Two hollow shafts meet end to end where a robot's wrist is bolted on. Join them so that the wrist can be pulled straight off.

- Datum: the middle of the 1 mm gap between the shafts' ends.
- Both ends have the same external spline: module 0.8, 35 teeth, 20°, 29.6 mm over the tips, 11 mm long.
- Behind each spline is an 8 mm neck, then a shoulder at 19.5 mm from the datum.
- The joint turns in a bore of 42 mm. A 16 mm sleeve turns inside it.

It carries 15 N m at most, at up to 2,140 rpm, in grease. The shafts may stand slightly out of line. Yearly need: 400.

A loose splined sleeve suits a joint that must part without tools: it slides on, carries torque, and lets the shafts sit slightly out of line.

It is turned from tempered 42CrMo4 tube and broached. Broaching wants one tooth form from end to end, and the two shafts share one spline, so that costs nothing.

The sleeve is 37 mm long and needs no clip. It floats between the shoulders with 1 mm at each end. Even pushed fully to one side it covers both splines over their whole 11 mm.

Outside it is 36 mm, which leaves 3 mm to the bore round it and about 3 mm of wall behind the teeth. The bore is 26.4 mm, well clear of the inner sleeve.

The flanks are hardly loaded: 15 N m at 14 mm radius is 1,070 N. Spread over 35 teeth of 11 × 1.6 mm, that is below 2 MPa, so greased flanks need no hardening.

The part in CadQuery (millimetres):

```python
"""Bend sleeve, along Z. The middle of the gap between the shafts' ends lies at z = 833.5."""

import math
import cadquery as cq

EDGE = 0.3


def polar(radius, angle):
    return radius * math.cos(math.radians(angle)), radius * math.sin(math.radians(angle))


PRESSURE_ANGLE = math.radians(20)


def half_tooth(module, pitch_r, r):
    """Half the angle that an involute tooth spans at radius r."""
    involute = lambda a: math.tan(a) - a
    return math.degrees(math.pi * module / 4 / pitch_r + involute(PRESSURE_ANGLE) - involute(math.acos(min(1, pitch_r * math.cos(PRESSURE_ANGLE) / r))))


TUBE_TIP = 833
SPLINE_LENGTH, RUN_OUT, STUB_START = 11, 8, TUBE_TIP + 1
MODULE, COUNT = 0.8, 35
SHOULDERS = TUBE_TIP - SPLINE_LENGTH - RUN_OUT, STUB_START + SPLINE_LENGTH + RUN_OUT  # the sleeves float between them

start, end = SHOULDERS[0] + 1, SHOULDERS[1] - 1
outside_d = 36
bore_d = round(MODULE * (COUNT - 2), 1)

blank = (
    cq.Workplane("XY", origin=(0, 0, start))
    .circle(outside_d / 2)
    .circle(bore_d / 2)
    .extrude(end - start)
    .edges("%CIRCLE")
    .chamfer(EDGE)
)

# The line round the teeth, a little beyond their tips; the first one lies on +X.
pitch_r = MODULE * COUNT / 2
base_r, top_r = pitch_r * math.cos(PRESSURE_ANGLE), pitch_r + 1.1 * MODULE


def at(r, side, n):
    return polar(r, 360 * n / COUNT + side * half_tooth(MODULE, pitch_r, r))


teeth = cq.Workplane("XY", origin=(0, 0, start)).moveTo(*at(base_r, -1, 0))
for k in range(COUNT):
    teeth = (
        teeth.threePointArc(at(pitch_r, -1, k), at(top_r, -1, k))
        .lineTo(*at(top_r, 1, k))
        .threePointArc(at(pitch_r, 1, k), at(base_r, 1, k))
    )
    if k < COUNT - 1:
        teeth = teeth.lineTo(*at(base_r, -1, k + 1))
teeth = teeth.close().extrude(end - start)

result = blank.cut(teeth)
```
